The front half of a round 2.4 kg floor robot needs a shell that gives way by 3 mm, takes knocks at 0.25 m/s and carries the forward sensors. From the robot's axis and the floor, it rides on a chassis flange of 145 mm radius with its top at 23.8 mm, stops forward against lugs 20 mm ahead of the axis, leaves room for its travel before the rear wall, which begins 9 mm behind the axis, and is pressed by two levers at ±60 mm, 31 high; a strip screws on below at 21, through flange openings at 147 mm radius and ±10, ±46 and ±87 degrees about a point 2 mm ahead of the axis, and a cap is welded on at 65. It holds three boards of 25.5 × 7.9 × 1.2 at -78.5, -33 and +33 degrees, 38.5 high, and one of 38 × 16 × 1.2, 142 ahead and 44.5 high, all looking out through a glued-on infrared window; 60,000 a year.

A knock carries 0.075 J. The levers' springs are light and take little of it over the 3 mm, so the wall is reckoned to take it all once the cap stops against the top shell. A piece of wall 44 mm high, as wide and 2.4 thick, held at top and foot, has a stiffness of about 63 N/mm at its middle: the knock bends it by 1.5 mm with some 100 N, at 25 MPa. The window backs it where it is pierced. ABS yields at about 40 MPa, so the wall holds, and is shaped for the mould. It is 2.8 mm thick at a height of 24 and 1.9 at 65, which gives draft on both sides. It parts at its widest, at 24.

The ring is 151.5 mm in radius about a point 2 mm ahead of the robot's axis, so that it stands forward at rest. Its ends stop 8 mm short of the rear wall and keep 5 when pressed. Ledges at 24 ride on the flange with 0.2 of play, and two of them meet the forward lugs.

Each board drops from above into slots 1.35 mm wide between ribs, before the cap closes the top. The openings for the forward sensors and receivers all run straight ahead, though two of the boards are turned, so one slide makes them; the side sensor's pair needs a second. Six bosses with 6.6 mm deep pilots take the strip's screws.

The model, in build123d:

```python
"""Bumper."""

import math
from build123d import *

RADIUS = 151.5
WALL = 2.5
DRAFT = 0.7
TIGHT_COVE = 0.6
DECK = 69
FLANGE_Z = 21.3
SHOULDER = (129, 0.3), (160, 12.4)  # line on which the rear wall begins
BUTTON_PITCH = 32
SIDES = (-1, 1)
DIRECTOR = 0.8, 0.45  # energy director of the ultrasonic welds as moulded: foot, height
SMALL = dict(d=2.2, length=6.5, head=4.2, high=1.83, pilot=1.75, clear=2.6, boss=5.2)
CLIFF_SIZE = (26, 8.4)
BUMPER_Y = -2
BUMPER_Z = 21
BUMPER_TOP = 65
BUMPER_INSIDE = 148.7
BUMPER_SCREWS = [(147.2 * math.sin(math.radians(a)), BUMPER_Y - 147.2 * math.cos(math.radians(a))) for a in (-87, -46, -10, 10, 46, 87)]
WINDOW_Z = (31, 53)
RECEIVER_X = 9
RECEIVER_Y = -142
RECEIVER_Z = 44.5
SENSOR_TURNS, SENSOR_R, SENSOR_Z = (-78.5, -33, 33), 145.6, 38.5  # the wall sensor and two obstacle sensors
BUMPER_LUG = -20  # forward stop
BARRIER_SHIFT = 9
BARRIER_PEG = 23.5
BARRIER_SCREW = 17
SMALL_BOARD = 1.2


def poly(*corners):
    """A closed outline; a third number rounds that corner."""
    with BuildSketch(mode=Mode.PRIVATE) as sketch:
        Polygon(*[c[:2] for c in corners], align=None)
        for x, y, r in (c for c in corners if len(c) > 2 and c[2]):
            fillet(sketch.vertices().sort_by_distance((x, y, 0))[0], r)
    return sketch.face()


def rect(x0, x1, y0, y1, r=0):
    return poly((x0, y0, r), (x1, y0, r), (x1, y1, r), (x0, y1, r))


def plate(w, h, x=0, y=0, r=0):
    return rect(x - w / 2, x + w / 2, y - h / 2, y + h / 2, r)


def disc(d, x=0, y=0):
    return Pos(x, y) * Face(Wire.make_circle(d / 2))


def discs(d, places):
    return [disc(d, *place[:2]) for place in places]


def merged(*sketches, less=(), within=None):
    with BuildSketch(mode=Mode.PRIVATE) as sketch:
        add(sketches)
        if less:
            add(less, mode=Mode.SUBTRACT)
        if within:
            add(within, mode=Mode.INTERSECT)
    return sketch.face()


def grown(sketch, by):
    return merged(Face(sketch.outer_wire().offset_2d(by, kind=Kind.INTERSECTION))) if by else sketch


def symmetric(half):
    """The outline whose right half has these corners."""
    return poly(*half, *[(-c[0], *c[1:]) for c in reversed(half)])


def polar(r, degrees):
    return r * math.cos(math.radians(degrees)), r * math.sin(math.radians(degrees))


def block(sketch, z0, z1, draft=DRAFT):
    """The sketch extruded from z0 to z1, narrowing by the draft."""
    way = (0, 0, 1 if z1 > z0 else -1)
    body = extrude(Pos(0, 0, z0) * sketch, abs(z1 - z0), dir=way, mode=Mode.PRIVATE).solid()
    walls = [f for f in body.faces() if abs(f.normal_at().Z) < 0.01]
    return body.draft(walls, Plane((0, 0, z0), z_dir=way), draft) if draft else body


def turned(*profile, x=0, y=0):
    """A profile of (radius, z) corners revolved about an upright axis."""
    return Pos(x, y) * revolve(Plane.XZ * poly(*profile), Axis.Z, mode=Mode.PRIVATE).solid()


def along_x(sketch, x0, x1, draft=0):
    """A sketch in (y, z) extruded along x."""
    return Plane.YZ.location * block(sketch, x0, x1, draft)


def along_y(sketch, y0, y1, draft=0):
    """A sketch in (x, z) extruded along y."""
    return Plane.XZ.location * block(sketch, -y0, -y1, draft)


def corners(body, inside=True):
    """Its sharp inside edges, or its sharp outside ones."""
    sides = {}
    for face in body.faces():
        for edge in face.edges():
            sides.setdefault(edge, []).append((face.normal_at(edge @ 0.5), edge % 0.5))
    turn = lambda normal, along, other, _: normal.cross(along).dot(other) * (1 if inside else -1)
    return ShapeList(edge for edge, pair in sides.items() if len(pair) == 2 and turn(*pair[0], *pair[1]) > 0.6)


def upright(least):
    """Picks the upright edges that are longer than this."""
    return lambda edge: edge.length > least and abs((edge % 0.5).Z) > 0.9


def between(x0, x1, y0, y1, z0=-100, z1=100):
    """Picks the edges in a box, and in its mirror image."""
    return lambda edge: all(x0 <= abs(p.X) <= x1 and y0 <= p.Y <= y1 and z0 <= p.Z <= z1 for p in (edge @ 0, edge @ 0.5, edge @ 1))


def common(a, b):
    return Part(a.intersect(b).solids())


def both(*shapes):
    return [*shapes, *[shape.mirror(Plane.YZ) for shape in shapes]]


def pad(sketches, z0, z1, draft=DRAFT, mode=Mode.ADD):
    add([block(s, z0, z1, draft) for s in (sketches if isinstance(sketches, list) else [sketches])], mode=mode)


def pocket(sketches, z0, z1, draft=DRAFT):
    pad(sketches, z0, z1, draft, Mode.SUBTRACT)


def cut(*tools):
    add(tools, mode=Mode.SUBTRACT)


def trim(tool):
    add(tool, mode=Mode.INTERSECT)


def pilot(screw, x, y, mouth, end):
    return block(disc(screw["pilot"] + 0.1, x, y), mouth, end)


def director(outline, z):
    """A ridge round an outline, which the ultrasonic weld melts."""
    foot, high = DIRECTOR
    return block(grown(outline, foot / 2), z, z + high, 35).cut(block(grown(outline, -foot / 2), z, z + high, -35))


def before_welding(*ridges):
    """As moulded, the weld face on top carries its ridges, and lies lower by the film that they melt into."""
    land = faces().group_by(Axis.Z)[-1]
    film, top = sum(ridge.volume for ridge in ridges) / sum(face.area for face in land), land[0].center().Z
    pocket(plate(400, 400), top - film, top + 1, 0)
    add([Pos(0, 0, -film) * ridge for ridge in ridges])


def cove(part, r, *where):
    """Rounds the part's sharp inside corners, where all of these hold."""
    fillet([edge for edge in corners(part.solid()) if all(test(edge) for test in where)], r)


def at(x, y, turn=0):
    return Pos(x, y) * Rot(0, 0, turn)


def ahead(back=0):
    """The plan ahead of the rear wall's ends."""
    (x0, y0), (x1, y1) = SHOULDER
    return symmetric([(x1, -170), (x1, y1 + back), (x0, y0 + back)])


def bumper_ring(*profile):
    """A profile revolved round the bumper's centre, and ended parallel to the rear wall's line, 8 mm ahead of it."""
    return common(turned(*profile, y=BUMPER_Y), block(ahead(-8), BUMPER_Z - 4, 80))


BUMPER_PARTING = FLANGE_Z + WALL + 0.2
BUMPER_LEAN = 0.45
SENSORS = [at(0, BUMPER_Y, turn) * Pos(0, -SENSOR_R) for turn in SENSOR_TURNS]


def bumper_room():
    """All that lies within the bumper's wall."""
    return turned((0, BUMPER_PARTING), (BUMPER_INSIDE, BUMPER_PARTING), (BUMPER_INSIDE + BUMPER_LEAN, BUMPER_TOP), (0, BUMPER_TOP), y=BUMPER_Y)


def sensor_openings():
    """One for each lamp and one for each phototransistor: along x for the wall sensor, along y for the others."""
    (_, y), *ahead_of = [polar((BUMPER_INSIDE + RADIUS) / 2, turn - 90) for turn in SENSOR_TURNS]
    side = [along_x(plate(7, 7, BUMPER_Y + y + k * 6.4, SENSOR_Z, 1.5), -135, -160) for k in SIDES]
    front = [along_y(plate(7, 7, x + k * 5.4, SENSOR_Z, 1.5), -110, -160) for x, _ in ahead_of for k in SIDES]
    return [opening.cut(bumper_room()) for opening in side + front]


SMALL_BOARDS = {
    "Button board": (40, 22, [(2.7, k * BUTTON_PITCH / 2, 0) for k in SIDES]),
    "Cliff board": (CLIFF_SIZE[0] - 0.5, CLIFF_SIZE[1] - 0.5, []),
    "Bump board": (13, 36, [(2.2, 0, BARRIER_PEG - BARRIER_SHIFT), (2.7, 0, BARRIER_SCREW - BARRIER_SHIFT)]),
    "Receiver board": (38, 16, []),
}
welded = True  # as it is with the cap welded on; False gives it as moulded, with the ridge that the weld melts

length, high, _ = SMALL_BOARDS["Cliff board"]
with BuildPart() as bumper:
    # Screw bosses, ledges that ride on the chassis's flange, slotted ribs for the receiver board
    pad(discs(5.6, BUMPER_SCREWS), BUMPER_PARTING, BUMPER_Z + 8)
    pad(discs(5.6, BUMPER_SCREWS), BUMPER_Z, BUMPER_PARTING, 0)
    pad(both(rect(139.5, 150, BUMPER_LUG, BUMPER_LUG + 6), rect(72, 76, -135, -121)), BUMPER_PARTING, BUMPER_PARTING + 2.5, 0)
    pad(both(rect(17.2, 20.6, -152, RECEIVER_Y + 3)), BUMPER_PARTING + 2, WINDOW_Z[1] - 2)
    pocket(plate(38.2, SMALL_BOARD + 0.15, 0, RECEIVER_Y - SMALL_BOARD / 2), RECEIVER_Z - 8, WINDOW_Z[1], -DRAFT)
    # Slotted ribs for the sensor boards
    ribs = [*both(rect(length / 2 - 0.85, length / 2 + 1.7, -6, SMALL_BOARD + 1.4)), rect(-0.75, 0.75, -6, -0.15)]
    pad([place * rib for place in SENSORS for rib in ribs], BUMPER_PARTING + 2, SENSOR_Z + 4.5)
    pocket([place * plate(length + 0.2, SMALL_BOARD + 0.15, 0, SMALL_BOARD / 2) for place in SENSORS], SENSOR_Z - high / 2, WINDOW_Z[1], -DRAFT)
    trim(block(disc(2 * RADIUS - 2.6, 0, BUMPER_Y), 0, 80, 0))
    add(bumper_ring((BUMPER_INSIDE, BUMPER_Z), (RADIUS - 1, BUMPER_Z), (RADIUS, BUMPER_PARTING), (RADIUS - BUMPER_LEAN, BUMPER_TOP), (BUMPER_INSIDE + BUMPER_LEAN, BUMPER_TOP), (BUMPER_INSIDE, BUMPER_PARTING)))
    on_wall = lambda edge: math.dist(tuple(edge @ 0.5)[:2], (0, BUMPER_Y)) > BUMPER_INSIDE - 0.1
    cove(bumper.part, TIGHT_COVE, upright(14), on_wall, between(0, 150, -160, BUMPER_LUG - 2))  # roots of the ribs
    cut(*[pilot(SMALL, *p, BUMPER_Z, BUMPER_Z + 6.6) for p in BUMPER_SCREWS])
    cut(*[along_y(plate(9, 8, k * RECEIVER_X, RECEIVER_Z, 2), -146, -160) for k in SIDES])  # the receivers look through here
    cut(*sensor_openings())
    if not welded:
        before_welding(common(director(disc(2 * RADIUS - 2.9, 0, BUMPER_Y), BUMPER_TOP), block(ahead(-10), BUMPER_TOP, DECK, 0)))

result = bumper.part
```
